- One side of a square box that raises a lift column above its base.
- Four identical walls enclose a square of 250 mm outside, centred on the column axis.
- The lower edge meets a steel deck; the upper edge meets a steel seat 178.2 mm higher.
- A hard stop of the machine brings 1900 N m into the box, in any direction.
- A fitter's hand must reach inside from every side, to plug in a connector, set a sensor and open a hatch near the column axis.
- Dry hall, card dust.
- Quantity: 600 a year.

Much of this wall can be opening. The moment puts 1900 / 0.24 = 7.9 kN into one wall. With a hand hole 140 × 115 mm, two legs of 55 and 45 mm remain beside it. In 9.53 mm plate, less the hole's broken edges, that is 955 mm², or 8 MPa. About the upright, the same moment pushes each wall sideways with 1900 / (4 × 0.12) = 4.0 kN. The 55 mm leg takes some 2.5 kN of it and bends over the hole's height of 115 mm. With a section modulus of 4800 mm³ that is 2500 × 57.5 / 4800 = 30 MPa, about an eighth of the yield strength of S235.

S235 is laser cut, with the hole in the same pass, and welds to deck and seat. The hole's corners have a 25 mm radius, which avoids a notch. The laser leaves the hole's edges sharp, and they would cut the hand: they are broken by 1 mm on both faces before the wall is welded in. Strips of 31 mm stay above and below it on the faces for the welds.

Each wall is 240.5 mm wide, one thickness short of the square's side. At every corner one wall butts against the face of the next, so a single shape serves all four sides. The hole is centred on the column axis, not on the plate, and the four openings line up.

CAD program (OpenSCAD, mm):

```openscad
// Pedestal wall. Four of them stand in a square. The hole lets a hand reach the column's plug, lower sensor and belt hatch.
//
// x = 0 is the wall's inner face; the column axis is at x = -115.47, y = 0. z = 0 is the top of the deck.

$fn = 96;

DECK_T = 15.88;
RUNNER_H = 90;
DECK_Z = RUNNER_H + DECK_T;
ANCHOR_T = 9.53;
PEDESTAL = 250;
PEDESTAL_WALL = ANCHOR_T;
HAND_HOLE = [140, 115];
HAND_HOLE_R = 25;
EDGE_BREAK = 1; // on the hand hole's edges, which the laser leaves sharp
SEAT_T = DECK_T;
COLUMN_Z = 300;

half = PEDESTAL / 2;
high = COLUMN_Z - SEAT_T - DECK_Z;
eps = 0.01;

// A block with rounded corners, whose corner radius runs from r1 at the bottom to r2 at the top.
module rounded_block(h, r1, r2) {
    hull()
        for (x = [-1, 1], y = [-1, 1])
            translate([x * (HAND_HOLE.x / 2 - HAND_HOLE_R), y * (HAND_HOLE.y / 2 - HAND_HOLE_R), 0])
                cylinder(h = h, r1 = r1, r2 = r2);
}

module edge_break() {
    translate([0, 0, -eps])
        rounded_block(EDGE_BREAK + 2 * eps, HAND_HOLE_R + EDGE_BREAK + eps, HAND_HOLE_R - eps);
}

module hand_hole() {
    translate([0, 0, -eps])
        rounded_block(PEDESTAL_WALL + 2 * eps, HAND_HOLE_R, HAND_HOLE_R);
    // on both faces, before welding
    edge_break();
    translate([0, 0, PEDESTAL_WALL])
        mirror([0, 0, 1])
            edge_break();
}

rotate([90, 0, 90])
    difference() {
        translate([-half, 0, 0])
            cube([PEDESTAL - PEDESTAL_WALL, high, PEDESTAL_WALL]);
        translate([0, high / 2, 0])
            hand_hole();
    }
```
